A gripper's finger rides on a small linear slide and is driven by a central gear. One piece joins all three; 160 are needed a year.

- Datum: the gear's axis and the slide's top, with the gripper shut. Opening moves the piece 40 mm along +y.
- Gear: module 1, 18 teeth, 20°, from 0 to 6 mm high. It meshes on its +x side.
- Slide: M3 threads at x = 2.5 and 17.5 mm, y = 20 and 36 mm.
- Finger: its foot covers x = −9 to 9 and y = 13 to 46 mm, at 7 mm height. Two M3 screws come down at x = −3, y = 33 and 41 mm.
- An identical piece, turned half round the gear's axis, carries the opposite finger. The two must pass each other.
- The finger grips with 70 N, 50 mm above the slide.

The piece is a pad for the finger with a toothed tail. It is milled from 7075, which is light on a moving finger and strong in a thin tail; the teeth are cut last.

The pad is 28.5 × 33 mm and 7 mm thick. Gripping tilts it with 70 × 50 = 3,500 N mm. Two pairs of screws 16 mm apart take that with about 110 N each. Their heads sink into 3.5 mm counterbores, because the finger sits on top. Two tapped holes hold the finger.

The tail reaches to y = −47 mm, so the gear still has teeth at both ends of the 40 mm travel. It is 6 mm thick and passes 1 mm under the opposite finger and 1 mm beside the opposite pad.

With the gripper open, the gear pushes the tail aside with 25 N, 53 mm from the pad. Behind the teeth 6.75 mm of metal remains, and the stress stays under 40 MPa.

CAD program (FreeCAD, mm):

```python
"""Rack, with the gripper shut. x and y start at the gear's axis; the slide's top is at z = 53."""

import math
import FreeCAD as App
import Part
from FreeCAD import Vector

RAIL_PLATE_Z = 39
RAIL_PLATE_T = 4
RAIL_X = 10
CARRIAGE = (20, 39.9, 10)
CARRIAGE_AT = 28
RAIL_Z = RAIL_PLATE_Z + RAIL_PLATE_T
RACK_Z, RACK_T, RACK_BACK, RACK_TAIL = RAIL_Z + CARRIAGE[2], 6, 17, -47
MODULE = 1
PINION_TEETH = 18
PINION_R = MODULE * PINION_TEETH / 2
STROKE = 40
FINGER_Z = RACK_Z + RACK_T + 1
CLEAR = {2.5: 2.9, 3: 3.4, 4: 4.5, 5: 5.5, 6: 6.6, 8: 9, 12: 13}
UP, DOWN = Vector(0, 0, 1), Vector(0, 0, -1)


def corners(x, y, z=0):
    return [Vector(i * x, k * y, z) for i in (-1, 1) for k in (-1, 1)]


def drilled(points, along, d, depth):
    return [(Vector(*p), along, d, depth) for p in points]


def outline(points, z):
    points = [Vector(x, y, z) for x, y in points]
    return Part.Face(Part.makePolygon(points + points[:1]))


def cutters(holes):
    """What drill, tap and countersink take out."""
    over = 1
    return [Part.makeCylinder(d / 2, depth + over, at - along * over, along) for at, along, d, depth in holes]


CARRIAGE_THREADS = corners(7.5, 8, CARRIAGE[2])
RACK_PAD = (-7, 21.5, 13, 46)  # x and y, from the gear's axis
RACK_GAPS = [k * math.pi * MODULE - STROKE for k in range(-1, 15)]
RACK_SCREWS = [(RAIL_X + p.x, CARRIAGE_AT + p.y) for p in CARRIAGE_THREADS]
FINGER_HOLES = [(-3, y) for y in (33, 41)]
RACK_HOLES = (drilled([(x, y, FINGER_Z) for x, y in RACK_SCREWS], DOWN, 6, 3.5)
              + drilled([(x, y, RACK_Z + 3.5) for x, y in RACK_SCREWS], DOWN, CLEAR[3], 3.5)
              + drilled([(x, y, FINGER_Z) for x, y in FINGER_HOLES], DOWN, 3, RACK_T + 1))

x0, x1, y0, y1 = RACK_PAD
tip, root = PINION_R - MODULE, PINION_R + 1.25 * MODULE
wide = lambda x: math.pi * MODULE / 4 + (PINION_R - x) * math.tan(math.radians(20))

pad = Part.makeBox(x1 - x0, y1 - y0, FINGER_Z - RACK_Z, Vector(x0, y0, RACK_Z))
bar = Part.makeBox(RACK_BACK - tip, y0 - RACK_TAIL, RACK_T, Vector(tip, RACK_TAIL, RACK_Z))
rack = pad.fuse(bar).removeSplitter()

gaps = [outline([(tip, y - wide(tip)), (root, y - wide(root)), (root, y + wide(root)), (tip, y + wide(tip))],
                RACK_Z).extrude(UP * RACK_T) for y in RACK_GAPS]
rack = rack.cut(gaps)
rack = rack.cut(cutters(RACK_HOLES))

result = rack.removeSplitter()
Part.show(result)
```
